Inside a fogging robot, one shelf carries the mist chamber and its control board between two upright steel stands whose inner faces are 296 mm apart. From the robot's centre (y to the rear) and the shelf's top face, M5 screws come through the stands at y = ±120, 14 mm down. The chamber hangs through the shelf: 200 mm square, centred at y = 30, with a 236 mm flange held by twelve M4 screws at (±110, ±110), (±110, ±36) and (±36, ±110) about that centre. Full, it weighs 6 kg. The 220 x 68 mm board, centred at y = -127, has five 3.2 mm holes: the centre and (±105, ±29) from it. A splash hood takes M4 screws at (±130, -78), and a 14 mm pipe passes at (-129, 90). It is damp, and 1,000 are built a year.

Everything here hangs on screws in known places, which suits one laser-cut blank with two bends. I use 2 mm galvanised sheet against the damp.

The plate is 296 mm wide and 318 mm long. A 22 mm lip turns down at each side and lies against its stand, with pressed-in M5 nuts, so the screws go in from outside. The M4 screws also get clinch nuts, and the board five clinch standoffs, because nobody can hold a nut under a mounted chamber.

The chamber's window is 204 mm square with 22 mm corners, 2 mm clear all round. Behind it only a 20 mm strip remains. If that strip takes a quarter of the 60 N over 204 mm, it sees 0.38 N m, or about 40 MPa even across a nut's hole. The pipe gets an 18 mm hole.

The part in build123d (millimetres):

```python
"""Chamber shelf. z = 0 is the floor under the robot, so the shelf's top face lies at z = 430; x and y start at the robot's centre."""

import math
from build123d import *

CLINCH = {4: (5.4, 7.9, 2), 5: (6.4, 8.7, 2), 6: (8.7, 11, 4)}  # hole, body, height
STANDOFF = {3: 4.2, 4: 7.1}
SHEET = 2
DRAIN_D = 14
BOARD_EDGE = 5
MIST_BOARD, MIST_AT = (220, 68), (0, -127)
STAND_X = 150
SHELF_Z = 430
SHELF_Y0 = -166
SHELF_Y1 = 152
LIP = 22
LIP_SCREW = 14
SHELF_SCREW_Y = 120
HOOD_SCREW = (130, -78)
CHAMBER_W = 200
CHAMBER_Y = 30
LID_SCREW = 110
SPILL_AT = (-129, 90)
CUT = Mode.SUBTRACT
MIDDLE = ((0, 0),)


def polar(r, degrees):
    return r * math.cos(math.radians(degrees)), r * math.sin(math.radians(degrees))


def corners(x, y, about=(0, 0)):
    return [(about[0] + i * x, about[1] + j * y) for i, j in ((1, 1), (1, -1), (-1, -1), (-1, 1))]


def pair(x, y=0):
    return [(x, y), (-x, y)]


def radial(degrees, z, r=0):
    """A plane that faces outward at that bearing, with its y up."""
    return Plane((*polar(r, degrees), z), x_dir=(*polar(1, degrees + 90), 0), z_dir=(*polar(1, degrees), 0))


def rod(d, z0, z1, at=MIDDLE, on=Plane.XY, mode=Mode.ADD):
    """Round bosses or holes."""
    with BuildSketch(on.offset(z0)) as s:
        with Locations(*at):
            Circle(d / 2)
    extrude(s.sketch, z1 - z0, dir=on.z_dir, mode=mode)


def slab(w, h, z0, z1, at=MIDDLE, r=0, on=Plane.XY, mode=Mode.ADD):
    """Rectangular pads or pockets; with r at half the narrow side, slots."""
    with BuildSketch(on.offset(z0)) as s:
        with Locations(*at):
            if 2 * r == min(w, h):
                SlotOverall(max(w, h), 2 * r, rotation=0 if w > h else 90)
            elif r:
                RectangleRounded(w, h, r)
            else:
                Rectangle(w, h)
    extrude(s.sketch, z1 - z0, dir=on.z_dir, mode=mode)


def profile(points, on=Plane.XZ):
    """A closed outline through (u, v) or (u, v, corner radius)."""
    with BuildSketch(on) as s:
        Polygon(*[p[:2] for p in points], align=None)
        for u, v, r in (p for p in points if len(p) == 3):
            fillet(s.vertices().sort_by_distance((u, v, 0))[0], r)
    return s.sketch


def folded(points, width, t, r=None, y=0):
    """Bent sheet, width along y. The points (x, z) run along one face, and the metal lies to their left."""
    r, p = r or t, [Vector(*q) for q in points]
    ways = [(b - a).normalized() for a, b in zip(p, p[1:])]
    near, far = [], []
    for q, a, b in zip(p, [ways[0], *ways], [*ways, ways[-1]]):
        across, turn = q + Vector(-a.Y - b.Y, a.X + b.X) * (t / (1 + a.dot(b))), a.cross(b).Z
        radii = ((), ()) if abs(turn) < 1e-6 else ((r + t,), (r,)) if turn > 0 else ((r,), (r + t,))
        near.append((q.X, q.Y, *radii[0]))
        far.append((across.X, across.Y, *radii[1]))
    extrude(profile(near + far[::-1], Plane.XZ.offset(width / 2 - y)), width, dir=(0, 1, 0))


LID_SCREWS = [p for x, y in ((LID_SCREW, LID_SCREW), (LID_SCREW, LID_SCREW // 3), (LID_SCREW // 3, LID_SCREW)) for p in corners(x, y, (0, CHAMBER_Y))]


def board_holes(size, at=(0, 0)):
    x, y = size[0] / 2 - BOARD_EDGE, size[1] / 2 - BOARD_EDGE
    return corners(x, y, at) + [at]


ACROSS = radial(0, 0)
SHELF_SCREWS = pair(SHELF_SCREW_Y, SHELF_Z - LIP_SCREW)


def channel(z, y0, y1, screws):
    """A shelf between the stands, with a lip for clinch nuts at each side."""
    x = STAND_X - SHEET
    folded([(x, z - LIP), (x, z), (-x, z), (-x, z - LIP)], y1 - y0, SHEET, y=(y0 + y1) / 2)
    rod(CLINCH[5][0], -x, x, screws, ACROSS, CUT)


with BuildPart() as p:
    channel(SHELF_Z, SHELF_Y0, SHELF_Y1, SHELF_SCREWS)
    slab(CHAMBER_W + 4, CHAMBER_W + 4, SHELF_Z - SHEET, SHELF_Z, [(0, CHAMBER_Y)], 22, mode=CUT)
    rod(DRAIN_D + 4, SHELF_Z - SHEET, SHELF_Z, [SPILL_AT], mode=CUT)
    rod(CLINCH[4][0], SHELF_Z - SHEET, SHELF_Z, LID_SCREWS + pair(*HOOD_SCREW), mode=CUT)
    rod(STANDOFF[3], SHELF_Z - SHEET, SHELF_Z, board_holes(MIST_BOARD, MIST_AT), mode=CUT)

result = p.part
```
